A camera stands on a hollow steel pedestal on a robot's deck, and the pedestal needs a bottom that ties its 2 mm walls together and fastens it down. Measured from the camera's pan axis, the walls' inner faces at the bottom lie 114 mm to either side, 102 mm ahead and 141 mm behind. The walls end 0.5 mm above the deck and lean inward: over their 193.5 mm of height by 10 mm at either side, 5 mm at the front and 44 mm at the rear. In the deck below are four M8 nuts at 52 mm to either side and 28 mm ahead and behind, and a 40 mm cable opening 35 mm ahead. A gas detector stands inside on two M3 screws, 32 mm to either side and 15 mm behind. The 21 kg camera head sits 426 mm above and must stand knocks of 2 g. Spray gets in. We make 60 a year.

A flat plate welded inside the walls is enough, and the laser cuts its outline and openings in one go. I use S235, painted together with the pedestal.

The plate measures 226.8 × 241.3 mm, which leaves 0.5 to 1.2 mm at the walls' lower edges. But the walls lean in, and at the plate's top, 3.5 mm higher, 0.4 mm is left all round. Folded sheet of this size can be 0.5 mm out, which the 0.8 mm across takes up when the plate is fitted before welding. With an outline 0.3 mm larger on every side, only 0.1 mm would be left at the top, and the plate could jam before it is home.

Thickness follows from a knock. 21 kg × 2 g × 426 mm is 176 N m, which lifts the rear wall with about 720 N. That force acts 112 mm behind the rear screws, so the plate bends with 81 N m. Across the 209 mm left between and beside the screw holes, 4 mm gives about 145 MPa, against 235. The side walls stiffen it further.

Four 9 mm holes take the M8 screws, and a 40 mm hole continues the cable opening. The detector's two M3 threads are cut straight into the plate, eight turns deep, so no nuts are needed underneath.

The model, in CadQuery:

```python
"""Pedestal floor, its underside on z = 0. The robot faces -y, and the camera's pan axis stands at y = 115."""

import cadquery as cq

CLEAR = {3: 3.4, 4: 4.5, 5: 5.5, 6: 6.6, 8: 9, 10: 11, 12: 13.5, 16: 17.5}  # clearance holes
SIDES = (-1, 1)  # right, left
CAMERA_Y = 115
PEDESTAL_FLOOR = 4
PEDESTAL_LOW = (114, 13, 256)

PEDESTAL_SCREWS = [(a * 52, CAMERA_Y + b * 28) for a in SIDES for b in SIDES]
MAST_CABLE = (0, CAMERA_Y - 35)
DETECTOR_Y = CAMERA_Y + 15

# The walls lean in: these gaps at their lower edges leave 0.4 all round at the plate's top
x1 = PEDESTAL_LOW[0] - 0.6
y0, y1 = PEDESTAL_LOW[1] + 0.5, PEDESTAL_LOW[2] - 1.2

result = (
    cq.Workplane("XY")
    .moveTo(0, (y0 + y1) / 2)
    .rect(2 * x1, y1 - y0)
    .pushPoints(PEDESTAL_SCREWS)
    .circle(CLEAR[8] / 2)
    .pushPoints([MAST_CABLE])
    .circle(40 / 2)
    .pushPoints([(s * 32, DETECTOR_Y) for s in SIDES])
    .circle(3 / 2)
    .extrude(PEDESTAL_FLOOR)
)
```
